A screw jack's safety lock is a shoe that drops round a 16 mm lead screw, and this part joins the shoe to what moves and guides it. From the screw's axis, x along the beam and y outward, the shoe's 25.6 mm spigot is at (0, 0), the M6 end of a piston rod at (2, 56) and an 8 mm guide rod, threaded M8, at (29, 56). A 6 x 3 mm magnet must face outward at x = -32, in front of a sensor bracket whose near face is at y = 77. The whole group travels 56 mm vertically. The cylinder lifts with 75 N, and a motor driving against the lock twists the shoe with up to 3.9 N m. Left- and right-hand jacks both use it, twelve a year, indoors.

All four neighbours can meet in one plane, so a flat plate will do: 5 mm S235, laser-cut. Turned over, it serves the other hand.

A 26 mm hole takes the shoe's spigot, which is welded in. The piston rod gets a 7 mm hole, loose on its M6 thread, so that it can be lined up with the guide rod before its nut is tightened. The guide rod screws into a tapped M8 hole 63 mm from the screw's axis, where 3.9 N m becomes only 62 N.

Lifting bends the plate most at the guide rod, which keeps the arm level. If the shoe sticks, 75 N x 56 mm over a strip 24 mm wide, less the 8 mm hole, gives 63 MPa, against a yield point of 235 MPa. A tail runs out to x = -42, with its edge at y = 72. With the magnet glued on, 2 mm remain to the sensor bracket. Corners are rounded to 3 mm.

The part in OpenSCAD (millimetres):

```openscad
// Brake arm. Joins piston rod, guide rod and shoe; a magnet on its tail passes the two sensors.

$fn = 96;

BEAM_W = 70;
BEAM_BACK = 30;
BEAM_FRONT = BEAM_W - BEAM_BACK;
PLATE_T = 5;
BRAKE_X = 2;
BRAKE_BLOCK = 20;
BRAKE_STRAP_T = 6;
GUIDE_ROD_X = 29;
GUIDE_ROD_D = 8;
BRAKE_Y = BEAM_FRONT + BRAKE_STRAP_T + BRAKE_BLOCK / 2;
SHOE_SPIGOT = 26;
FLAG_X = -42;
FLAG_Y = 82;
MAGNET_Y = FLAG_Y - 10;
eps = 0.01;

corners = [
    [20, -20],
    [GUIDE_ROD_X + 12, BRAKE_Y - 10],
    [GUIDE_ROD_X + 12, MAGNET_Y],
    [FLAG_X, MAGNET_Y],
    [FLAG_X, MAGNET_Y - 14],
    [-20, 35],
    [-20, -20]
];

module hole(diameter, spot) {
    translate([spot[0], spot[1], -eps])
        cylinder(d = diameter, h = PLATE_T + 2 * eps);
}

module rounded_polygon(corners, radius) {
    // outer corners
    offset(r = radius) offset(delta = -radius)
        // inner corners
        offset(r = -radius) offset(delta = radius)
            polygon(corners);
}

difference() {
    linear_extrude(PLATE_T)
        rounded_polygon(corners, 3);

    hole(GUIDE_ROD_D, [GUIDE_ROD_X, BRAKE_Y]);
    hole(SHOE_SPIGOT, [0, 0]);
    hole(7, [BRAKE_X, BRAKE_Y]);
}
```
